- One of three phases, joined in delta, of a drone motor's stator. Angles count from the lead exit, heights z from the arm's face.
- It uses twelve teeth in six pairs: the first at -15° and -5°, then a pair every 60°. The two coils of a pair run opposite ways, and each pair is the reverse of the last.
- Insulated teeth are 5.0 mm wide, from z 16.8 to 32.2. Wire fits between 52.9 and 63.6 mm radius; slot mouths are 2.7 mm. Each slot is shared with a neighbouring coil.
- Speed constant wanted: about 78 rpm/V, from 0.1 mWb a pole and 42 poles.
- 27 A rms lasting, 53 A rms briefly.
- Ends go to splices at x 59, z 5.7: start at y -7, finish at y 0.
- The other phases' jumpers fill the space below z 10.6; fan blades pass at z 39.
- Under the jumpers the base has ribs 5.5 mm wide, up to z 5.5, every 22.5° except at the lead exit. Both ends dip between them.
- 1,500 a year.

Sixty turns in series, at a winding factor of 0.933, give about 80 rpm/V in delta. That is five turns on each of the twelve teeth.

I use 1.7 mm enamelled copper, 1.81 mm over the enamel. Five turns lie in one layer; a sixth would need 10.9 mm of the 10.7 mm between yoke and shoe. The section is 2.27 mm², so 27 A is about 12 A/mm². That depends on moving air.

The phase is one unbroken length, wound straight onto the teeth, so no joint sits among the coils. The link between the coils of a pair drops 0.8 mm to pass under the end turns. Jumpers to the next pair run at 59 mm radius and z 11.55, above those of the other phases.

The front end turns reach z 36.5, which leaves 2.5 mm to the fan.

The part in FreeCAD (millimetres):

```python
"""Winding A."""

import FreeCAD as App
import Part
from FreeCAD import Vector
from math import atan2, cos, degrees, radians, sin, tan

CORE_Z, CORE_H = 17, 15
CORE_TOP = CORE_Z + CORE_H
TEETH = 36
TOOTH_W = 4.6
TOOTH_PITCH = 360 / TEETH
FIRST_TOOTH = -1.5 * TOOTH_PITCH
COAT_T = 0.2
WIRE_D = 1.7
WIRE_PITCH, TURNS, WIRE_BEND = 1.85, 5, 2
COIL_ROOT, LINK_DROP = 54, 0.8  # the link from one coil to the next passes under the end turns
TRACK_R, TRACK_LEAD, TRACK_EASE = 59, 5, 2  # the jumpers behind the coils
LAYER_Z, LAYER_PITCH = 9.65, 1.9  # the middle one of their three layers
PHASES = {"A": (0, 1), "B": (8, 0), "C": (4, -1)}  # first tooth, layer of its jumpers
END_DIP_Z, END_TRACK_R, END_TRACK = 5.5, 56.8, (52, 5)  # the two far ends pass under the jumpers and run beside them
END_TRACK_Z = LAYER_Z + LAYER_PITCH / 2
END_TURN_X, END_TURN_Y, END_TURN_Z, END_STEP = 53.3, 12, 9.6, 2.4  # all six ends turn outward into the splices
LEAD_Z = 5.7
LEAD_PITCH = 7
SPLICE_X = 59
SPLICE_GRIP = 5
RIBS = 16
RIB_PITCH = 360 / RIBS


def polar(r, angle, z=0):
    return Vector(r * cos(radians(angle)), r * sin(radians(angle)), z)


def tangent_arc(start, way, end):
    """Arc that leaves start along the unit vector way and arrives at end."""
    chord = end - start
    toward_middle = way + chord * (1 / chord.Length)
    middle = start + toward_middle * (chord.Length ** 2 / 2 / toward_middle.dot(chord))
    return Part.Arc(start, middle, end).toShape()


def wire_run(points):
    """Straights and bends through these points; a point given as (point, radius) has a bend of its own size."""
    radii = [p[1] if isinstance(p, tuple) else WIRE_BEND for p in points]
    points = [p[0] if isinstance(p, tuple) else p for p in points]
    edges, last = [], points[0]
    for before, corner, after, radius in zip(points, points[1:], points[2:], radii[1:]):
        way_in, way_out = (corner - before).normalize(), (after - corner).normalize()
        reach = radius * tan(way_in.getAngle(way_out) / 2)
        start, end = corner - way_in * reach, corner + way_out * reach
        edges += [Part.makeLine(last, start), tangent_arc(start, way_in, end)]
        last = end
    return edges + [Part.makeLine(last, points[-1])]


def at_height(point, z):
    return Vector(point.x, point.y, z)


def bearing_of(point):
    return degrees(atan2(point.y, point.x))


def layer_z(layer):
    return LAYER_Z + layer * LAYER_PITCH


def track(r, start, end, z):
    """Corner points that lead a wire round the stator from one angle to another, on an arc about the axis."""
    half = (end - start) / 2
    ends, middle = r / cos(radians(TRACK_EASE)), r / cos(radians(abs(half) - TRACK_EASE))
    return [polar(ends, start, z), (polar(middle, start + half, z), r), polar(ends, end, z)]


def phase_legs(phase):
    """The six pairs of coils of a phase, wound AabBCcaABbcC round the stator."""
    return [pair_legs(PHASES[phase][0] + 6 * k, (-1) ** k) for k in range(TEETH // 6)]


def pair_legs(tooth, sense):
    """Where the wire passes through the slots of two neighbouring teeth: inward along the first, outward and the other way round along the second."""
    side = TOOTH_W / 2 + COAT_T + WIRE_D / 2
    steps = range(2 * TURNS)
    first = [Vector(COIL_ROOT + (steps[-1] - k) * WIRE_PITCH / 2, -sense * side * (-1) ** k, 0) for k in steps]
    second = [Vector(COIL_ROOT + k * WIRE_PITCH / 2, sense * side * (-1) ** k, 0) for k in steps]
    angle = FIRST_TOOTH + tooth * TOOTH_PITCH
    to_first = App.Rotation(Vector(0, 0, 1), angle)
    to_second = App.Rotation(Vector(0, 0, 1), angle + TOOTH_PITCH)
    return [to_first.multVec(p) for p in first] + [to_second.multVec(p) for p in second]


def end_points(leg, layer, reach):
    """From a phase's first or last leg to its splice, and so far into it. The two far ends share the middle splice, the near ends the outer ones."""
    angle = bearing_of(leg)
    side = 1 if angle > 0 else -1
    if abs(angle) > 2 * RIB_PITCH:
        y, (start, stop) = side * END_STEP / 2, END_TRACK
        return [at_height(leg, END_DIP_Z), polar(END_TRACK_R - 1, angle - side * TRACK_EASE, END_DIP_Z),
                *track(END_TRACK_R, side * start, side * stop, END_TRACK_Z),
                Vector(END_TURN_X, y, END_TURN_Z), Vector(END_TURN_X, y, LEAD_Z), Vector(SPLICE_X + reach, y, LEAD_Z)]
    over_rib = abs(angle) > 2 * TOOTH_PITCH
    y, z = side * LEAD_PITCH, LEAD_Z + END_STEP / 2 * (1 if over_rib else -1)
    return [at_height(leg, layer_z(layer) if over_rib else z), Vector(END_TURN_X, side * END_TURN_Y, z), Vector(END_TURN_X, y, z),
            Vector(SPLICE_X + reach, y, z)]


def phase_path(phase):
    """One unbroken wire: six pairs of coils and the jumpers between them."""
    layer, pairs = PHASES[phase][1], phase_legs(phase)
    front, rear, z = CORE_TOP + COAT_T, CORE_Z - COAT_T, layer_z(layer)
    edges = wire_run([*end_points(pairs[0][0], layer, SPLICE_GRIP)[::-1], at_height(pairs[0][0], front)])
    for legs, following in zip(pairs, pairs[1:] + [None]):
        heights = [rear if k % 2 else front for k in range(len(legs) - 1)]
        heights[2 * TURNS - 1] -= LINK_DROP
        for k, here in enumerate(heights):
            if k:
                edges.append(Part.makeLine(at_height(legs[k], heights[k - 1]), at_height(legs[k], here)))
            edges.append(tangent_arc(at_height(legs[k], here), Vector(0, 0, (-1) ** k), at_height(legs[k + 1], here)))
        if following:
            start = bearing_of(legs[-1])
            end = start + (bearing_of(following[0]) - start) % 360
            onward = [at_height(legs[-1], z), *track(TRACK_R, start + TRACK_LEAD, end - TRACK_LEAD, z),
                      at_height(following[0], z), at_height(following[0], front)]
        else:
            onward = end_points(legs[-1], layer, SPLICE_GRIP)
        edges += wire_run([at_height(legs[-1], front), *onward])
    return edges


phase = "A"

edges = phase_path(phase)
start = edges[0].valueAt(edges[0].FirstParameter)
way = edges[0].tangentAt(edges[0].FirstParameter)
profile = Part.Wire([Part.Circle(start, way, WIRE_D / 2).toShape()])
wire = Part.Wire(edges).makePipeShell([profile], True, False)

result = wire
Part.show(result)
```
